- Drives a strain-wave reducer from a belt wheel. Two per robot, 600 a year.
- Datum: outer face of the reducer, z outward.
- From the inside out: wave generator, bore 8 with a 2 mm keyway, z −16 to −6; seal lip for Ø12, touching at z −4; two ball bearings of bore 8 at z 0.5 to 6.5 and 12 to 18; belt wheel, bore 8 with a 2 mm keyway, z 18 to 27.5.
- Keys: 2 x 2 x 8.
- An M3 set screw in the wave generator, at z −13.5, and one in the wheel, at z 24.5, press on the shaft a quarter turn from the keys. They hold both pieces endwise, and the wheel keeps the shaft from sliding back.
- The seal and bearings are already in their housing when the shaft is pushed in, moving toward +z.
- Peak torque 1 N m, up to 5000 rpm. Grease on the inner side.

Torque is no problem. At the keyways 6.8 mm of the 8 mm shaft is left, and 16 × 1000 / (π × 6.8³) gives 16 MPa. Wear and assembly decide the rest.

The seal needs a hard, smooth Ø12 land, and the shaft enters through the lip with its small end first. A square step would catch the lip, so the collar begins at Ø10 and rises to Ø12 over 2.75 mm, a cone of 20°. The Ø10 end is also the shoulder for the inner bearing, at z 0.5. The full land runs from z −6 to −2.25, under the lip at −4.

Everything else is Ø8, from z −16 to 27.5, with 0.5 mm chamfers at the ends. Two keyways, 1.2 mm deep, are centred at z −11 and 22.5.

I turn it from C45, mill the keyways, harden it to 48 HRC, and grind all of the Ø8, the land and the cone. The wheel's seat has to pass through both bearings, and the wave generator has to run true.

The part in build123d (millimetres):

```python
"""Input shaft. Keyed to the wave generator at one end and to the wheel at the other; the seal runs on its collar, which a ground cone leads in"""

from collections import namedtuple
from build123d import *

def back(x, z=0):
    """A face at that x which looks toward +x."""
    return Location(Plane.YZ.offset(x)) * Pos(0, z)


Bearing = namedtuple("Bearing", "bore outside width")
BEARING_698 = Bearing(8, 19, 6)
SHAFT_SEAL, SEAL_LEAD = Bearing(12, 19, 4), (1, 2.75)  # the lip rides up a cone of 20 degrees
Pulley = namedtuple("Pulley", "teeth belt face bore key")
PULLEY_32 = Pulley(32, 6, 7, 8, 3)
INPUT_WHEEL = PULLEY_32._replace(face=8, key=2)
BEARING_START = 0.5
SHAFT_START, SHAFT_COLLAR, SHAFT_END, KEY_LENGTH = -16, -6, 27.5, 8
SHAFT_KEYS = (-11, 22.5)
LEAD_IN = 0.5


def turned(profile):
    """A solid of revolution about z from (radius, height) points; a third number rounds that corner."""
    with BuildPart() as body:
        with BuildSketch(Plane.XZ) as section:
            Polygon(*[point[:2] for point in profile], align=None)
            for radius, height, rounding in (point for point in profile if len(point) == 3):
                fillet(section.vertices().sort_by_distance((radius, height))[0], rounding)
        revolve(axis=Axis.Z)
    return body.part


def key_place(shaft, key, z):
    """The floor of a keyway, on the +x side of a shaft."""
    return back(shaft / 2 - 0.6 * key, z)


def make_key(width=INPUT_WHEEL.key, length=KEY_LENGTH):
    with BuildPart() as key:
        with BuildSketch():
            SlotOverall(length, width, rotation=90)
        extrude(amount=width)
    return key.part


def input_shaft_profile():
    r, collar, (drop, cone) = BEARING_698.bore / 2, SHAFT_SEAL.bore / 2, SEAL_LEAD
    return [(0, SHAFT_START), (r - LEAD_IN, SHAFT_START), (r, SHAFT_START + LEAD_IN), (r, SHAFT_COLLAR), (collar, SHAFT_COLLAR), (collar, BEARING_START - cone),
            (collar - drop, BEARING_START), (r, BEARING_START), (r, SHAFT_END - LEAD_IN), (r - LEAD_IN, SHAFT_END), (0, SHAFT_END)]


with BuildPart() as shaft:
    add(turned(input_shaft_profile()))
    add([key_place(INPUT_WHEEL.bore, INPUT_WHEEL.key, z) * make_key() for z in SHAFT_KEYS], mode=Mode.SUBTRACT)

result = shaft.part
```
